This piece closes the back of a pump casing, houses the shaft seal and carries the bearing frame. Quantity: 300 a year.

Datum is the casing's joint face, plus toward the impeller. The casing has a 270 mm bore, free for 25 mm, and twelve 3/8 in tapped holes on a 304 mm circle, the first 15° from the top. The impeller's back shroud lies at +33.5, with a 92 mm running ring from +18 to +33.5 that needs 0.45 mm of clearance on diameter.

The seal's faces meet at -16.6. Its stationary seat is 11.1 mm long and fits a 50.8 mm bore; the shaft sleeve is 34.9 mm across. The bearing frame centres on a 157.97 mm spigot, 5 mm long, with four M10 bolts on a 196 mm circle, the first 45° from the top. Inside the frame there is a 144 mm opening.

Hot water acts at 12 bar, 18 bar in test. The casing stays in its pipes when this piece is removed.

Here one casting must hold three diameters true to each other: casing spigot, running bore and frame register. It is sand-cast iron, turned on those faces.

At 12 bar the push is π/4 × 270² × 1.2 = 69 kN. A flat plate would have to be thick, so the cover is dished. Its 12 mm floor has eight 11 mm ribs behind it, and the flange is 11 mm thick.

The spigot is 22 mm long and carries an O-ring groove, so the flange can seat metal to metal. The running bore is 92.45 mm. Behind it the seal chamber stays at least 68 mm wide, then narrows to the 50.8 mm seat bore and a 38 mm throat round the sleeve.

The frame sits on a raised ring with a lobe for each M10 hole, tapped 21 mm deep without reaching the water. Two M8 holes take screws that jack the cover out of a casing that is still piped.

The model, in CadQuery:

```python
"""Cover. x runs along the shaft toward the impeller, with the casing's joint face at x = -60; z is up."""

import math
import cadquery as cq

M8 = (8, 1.25, 6.8)
M10 = (10, 1.5, 8.5)
M10_CLEAR = 11
JOINT_X = -60
SPIGOT_D = 270
SPIGOT_L = 22  # the cover is centred before the impeller meets the wear ring in the casing's front, which it enters by 16
COVER_BOLT_R = 152
COVER_BOLT_ANGLES = range(15, 360, 30)
IMPELLER_X = -16  # middle of the impeller's outlet
RING_D = 92
RING_PLAY = 0.45
HUB_BACK = IMPELLER_X - 32
BACK_RING_X = IMPELLER_X - 26
SEAL_L = 28.6
SEAT_D = 50.8
SEAT_T = 11.1
SEAL_X = HUB_BACK - SEAL_L  # where the carbon runs on the ceramic
COVER_D, COVER_T = 330, 11
JACK_R, JACK_ANGLES = 148, (90, 270)  # tapped holes for screws that jack the cover out of the casing
COVER_GROOVE_D = 265.3
COVER_GROOVE_W = 4
COVER_GROOVE_AT = 9
COVER_FRONT = JOINT_X
COVER_BACK = COVER_FRONT - COVER_T
REGISTER_D = 158
FRAME_BOLT_R = 98
CORNER_ANGLES = range(45, 360, 90)
REGISTER_L = 5
REGISTER_PLAY = 0.03  # H7/h7 on the spigots of cover and frame, which centre the impeller in its rings
BLIND_M10 = (21, 26)


def polar(r, angle):
    """y and z at radius r from the shaft."""
    return -r * math.sin(math.radians(angle)), r * math.cos(math.radians(angle))


def outline(corners):
    """A closed sketch through corners (u, v) or (u, v, radius)."""
    sketch = cq.Sketch().polygon([corner[:2] for corner in [*corners, corners[0]]])
    for u, v, radius in [corner for corner in corners if corner[2:]]:
        sketch = sketch.reset().vertices(cq.selectors.NearestToPointSelector((u, v, 0))).fillet(radius)
    return sketch.reset()


def both_sides(corners):
    """The corners of one half, followed by their mirror image across u = 0."""
    return [*corners, *[(-u, *rest) for u, *rest in reversed(corners) if u]]


def turned(corners):
    """The section through corners (x, r), revolved about the x axis."""
    return cq.Workplane("XY").placeSketch(outline(corners)).revolve(360, (0, 0, 0), (1, 0, 0))


def round_shaft(corners):
    """The solid between corners (x, r) and the shaft's axis."""
    return turned([(corners[0][0], 0), *corners, (corners[-1][0], 0)])


def tapped(thread, depth, drilled):
    """The room of a tapped hole that goes in along x from x = 0, with the drill's point."""
    major, _, core = thread
    return turned([(-1, 0), (-1, major / 2), (depth, major / 2), (depth, core / 2), (drilled, core / 2), (drilled + 0.3 * core, 0)])


RING_BORE_R = (RING_D + RING_PLAY) / 2
COVER_FACE, COVER_FLOOR, COVER_NOSE, COVER_RIB_X, COVER_RIB_T = IMPELLER_X - 15, IMPELLER_X - 27, SEAL_X - SEAT_T - 7, -64, 11
COVER_RIB_ANGLES, COVER_RIB_R, COVER_RIB_L = range(0, 360, 45), 42, 84
FRAME_SEAT_IN, FRAME_SEAT_OUT, FRAME_SEAT_LOBE = 74.5, 89, 13.5  # radii
COVER_SPIGOT_R, COVER_SKIRT_R, COVER_DISH_R, COVER_THROAT_R = (SPIGOT_D - REGISTER_PLAY) / 2, 130.5, 123, 19
COVER_FLANGE = [(COVER_BACK, COVER_D / 2 - 1.5), (COVER_BACK + 1.5, COVER_D / 2), (COVER_FRONT - 0.5, COVER_D / 2), (COVER_FRONT, COVER_D / 2 - 0.5),
                (COVER_FRONT, COVER_SPIGOT_R), (COVER_FRONT + SPIGOT_L, COVER_SPIGOT_R), (COVER_FACE, COVER_SKIRT_R, 3)]
COVER_GROOVE = [(COVER_FRONT + COVER_GROOVE_AT + u, r) for u, r in both_sides([(COVER_GROOVE_W / 2, SPIGOT_D / 2 + 1), (COVER_GROOVE_W / 2, COVER_GROOVE_D / 2)])]
BACK_RING_BORE = [(COVER_FACE, RING_BORE_R + 1), (COVER_FACE - 1, RING_BORE_R), (BACK_RING_X - 3, RING_BORE_R)]
SEAL_CHAMBER = [(BACK_RING_X - 3, 42.5), (SEAL_X - 1, 34, 4)]
SEAT_BORE = [(SEAL_X - 1, SEAT_D / 2 + 0.9), (SEAL_X - 2.5, SEAT_D / 2), (SEAL_X - SEAT_T, SEAT_D / 2), (SEAL_X - SEAT_T, COVER_THROAT_R), (COVER_NOSE, COVER_THROAT_R)]
REGISTER = [(COVER_BACK, REGISTER_D / 2 + 0.7), (COVER_BACK + 0.7, REGISTER_D / 2), (COVER_BACK + REGISTER_L + 1, REGISTER_D / 2),
            (COVER_BACK + REGISTER_L + 1, 70), (COVER_BACK, 70)]


def lobes(plane, inset):
    """The outline of the frame seat on a workplane, drawn in by inset, with blends of 10 beside the lobes."""
    ring, lobe, lobe_at = FRAME_SEAT_OUT - inset, FRAME_SEAT_LOBE - inset, FRAME_BOLT_R - 1
    # centre of a blend, from the shaft and from the lobe's centre
    far, near = FRAME_SEAT_OUT + 10, FRAME_SEAT_LOBE + 10
    swing = math.acos((far**2 + lobe_at**2 - near**2) / (2 * far * lobe_at))
    # where the blend meets the lobe
    u = lobe_at + lobe * (far * math.cos(swing) - lobe_at) / near
    v = lobe * far * math.sin(swing) / near
    knee_r, knee = math.hypot(u, v), math.degrees(math.atan2(v, u))
    swing = math.degrees(swing)

    wire = plane.moveTo(*polar(ring, CORNER_ANGLES[0] - 90 + swing))
    for angle in CORNER_ANGLES:
        wire = (
            wire.threePointArc(polar(ring, angle - 45), polar(ring, angle - swing))
            .tangentArcPoint(polar(knee_r, angle - knee), relative=False)
            .threePointArc(polar(lobe_at + lobe, angle), polar(knee_r, angle + knee))
            .tangentArcPoint(polar(ring, angle + swing), relative=False)
        )
    return wire.close()


def frame_seat():
    """The ring on the cover's back, with a lobe for each frame bolt, from the floor of the dish"""
    high = COVER_FLOOR - COVER_BACK
    draft = high * math.tan(math.radians(2))
    floor = cq.Workplane(cq.Plane(origin=(COVER_FLOOR, 0, 0), xDir=(0, 0, 1), normal=(-1, 0, 0)))
    seat = lobes(lobes(floor, 0).workplane(offset=high), draft).loft(ruled=True)
    bore = cq.Solid.makeCone(FRAME_SEAT_IN, FRAME_SEAT_IN + draft, high, cq.Vector(COVER_FLOOR, 0, 0), cq.Vector(-1, 0, 0))
    return seat.cut(cq.Workplane(obj=bore))


def meets_wall(edge):
    """Whether the edge is one where a rib runs into a wall of the dish, the seat or the seal housing."""
    return (
        edge.geomType() != "LINE"
        and edge.Center().x < COVER_FLOOR - 1
        and all(p.x > COVER_RIB_X - 0.01 and math.hypot(p.y, p.z) < COVER_DISH_R for p in (edge.startPoint(), edge.endPoint()))
    )


def cover_body():
    """A dished casting: flange, spigot, the seat of the bearing frame, the seal housing and eight ribs."""
    half = COVER_RIB_T / 2
    body = turned([*COVER_FLANGE, (COVER_FACE, 0), (COVER_NOSE, 0), (COVER_NOSE, 40, 5), (COVER_FLOOR, 55), (COVER_FLOOR, COVER_DISH_R - 2),
                   (COVER_BACK, COVER_DISH_R)])
    body = body.union(frame_seat())
    web = [(COVER_FLOOR, half + 0.6), (COVER_RIB_X, half - 0.6, 2.5), (COVER_RIB_X, 0.6 - half, 2.5), (COVER_FLOOR, -half - 0.6)]
    rib = cq.Workplane("XY", origin=(0, 0, COVER_RIB_R)).placeSketch(outline(web)).extrude(COVER_RIB_L)
    for angle in COVER_RIB_ANGLES:
        body = body.union(rib.rotate((0, 0, 0), (1, 0, 0), angle))
    body = body.edges().filter(meets_wall).fillet(4)
    return body.edges().filter(lambda edge: abs(edge.Center().x - COVER_FLOOR) < 0.01).fillet(3)


cover = (
    cover_body()
    .cut(round_shaft([*BACK_RING_BORE, *SEAL_CHAMBER, *SEAT_BORE]))
    .cut(turned(REGISTER))
    .cut(turned(COVER_GROOVE))
)
for angle in CORNER_ANGLES:
    cover = cover.cut(tapped(M10, *BLIND_M10).translate((COVER_BACK, *polar(FRAME_BOLT_R, angle))))

back = cq.Workplane("YZ", origin=(COVER_BACK, 0, 0))
cover = cover.cut(back.pushPoints([polar(COVER_BOLT_R, angle) for angle in COVER_BOLT_ANGLES]).circle(M10_CLEAR / 2).extrude(COVER_T))

back = cq.Workplane("YZ", origin=(COVER_BACK, 0, 0))
cover = cover.cut(back.pushPoints([polar(JACK_R, angle) for angle in JACK_ANGLES]).circle(M8[0] / 2).extrude(COVER_T))

result = cover
```
